- Three motor leads pass through a notch in an aluminium rim. This part protects them from the edges, grips them, and stops a pull from reaching the winding.
- Datum: motor axis, and the plane of the leads' centres.
- Leads: 4.4 mm in diameter, silicone covered, 5.4 mm apart, running radially.
- Notch: 17.5 mm wide, through the rim from radius 40.4 to 45 mm. Its floor is 3 mm below the plane.
- A metal bridge is screwed down last, and ends 3 mm above the plane.
- Inside the rim each lead carries a bonded sleeve, 5.2 mm in diameter, that can butt against this part. Free room there goes in to radius 37.5 mm.
- It is threaded on the leads before they drop into the notch.
- Outdoor use, vibration, warm air.
- 1,000 a year. Any mould must work without slides.

It has to slip over the leads at the bench and yet grip them in the motor. So the three bores are 4.4 mm, the size of the leads, and the block is 6.8 mm high where the closed notch leaves 6.0 mm. The bridge squeezes it by 0.8 mm, about 12%, and that closes the bores on the leads.

The body is 17.5 mm wide and follows the rim out to radius 45 mm. Behind the rim it widens by 1.4 mm on each side. When a lead is pulled, its sleeve butts on the inner face and these ears bear on the rim. They are 1.4 mm thick and end at radius 39 mm.

There is 1 mm of rubber between the bores and 1.2 mm above and below them. EPDM stands weather and warmth. The mould opens along the bores, so their pins need no slides.

The model, in build123d:

```python
"""Grommet. Goes on the leads at the bench and drops into the notch with the stator; its ears take a pull on the leads."""

from build123d import *

MOTOR_D = 90
LEDGE_R = 40.4
EXIT_W = 17.5
LEAD_D = 4.4  # 28 strands, 3 mm across, in a silicone sleeve with a 0.7 mm wall
LEAD_PITCH = 5.4
GROMMET_H = 6.8  # free; its bores slip over the leads until the clamp closes
GROMMET_EAR = 1.4
RIM_R = MOTOR_D / 2
GROMMET_R = LEDGE_R - GROMMET_EAR
LEAD_SIDE = {"V": -LEAD_PITCH, "U": 0, "W": LEAD_PITCH}


def rim_segment(inner, outer, wide):
    """A piece of a ring about the motor's axis, on the x axis."""
    with BuildSketch(mode=Mode.PRIVATE) as segment:
        Circle(outer)
        Circle(inner, mode=Mode.SUBTRACT)
        Rectangle(MOTOR_D, wide, align=(Align.MIN, Align.CENTER), mode=Mode.INTERSECT)
    return segment.sketch


with BuildPart() as grommet:
    with BuildSketch(Plane.XY.offset(-GROMMET_H / 2)):
        add(rim_segment(GROMMET_R, RIM_R, EXIT_W))
        add(rim_segment(GROMMET_R, LEDGE_R, EXIT_W + 2 * GROMMET_EAR))
    extrude(amount=GROMMET_H)
    with Locations([Pos(RIM_R, side) * Rot(Y=90) for side in LEAD_SIDE.values()]):
        Hole(LEAD_D / 2)

result = grommet.part
```
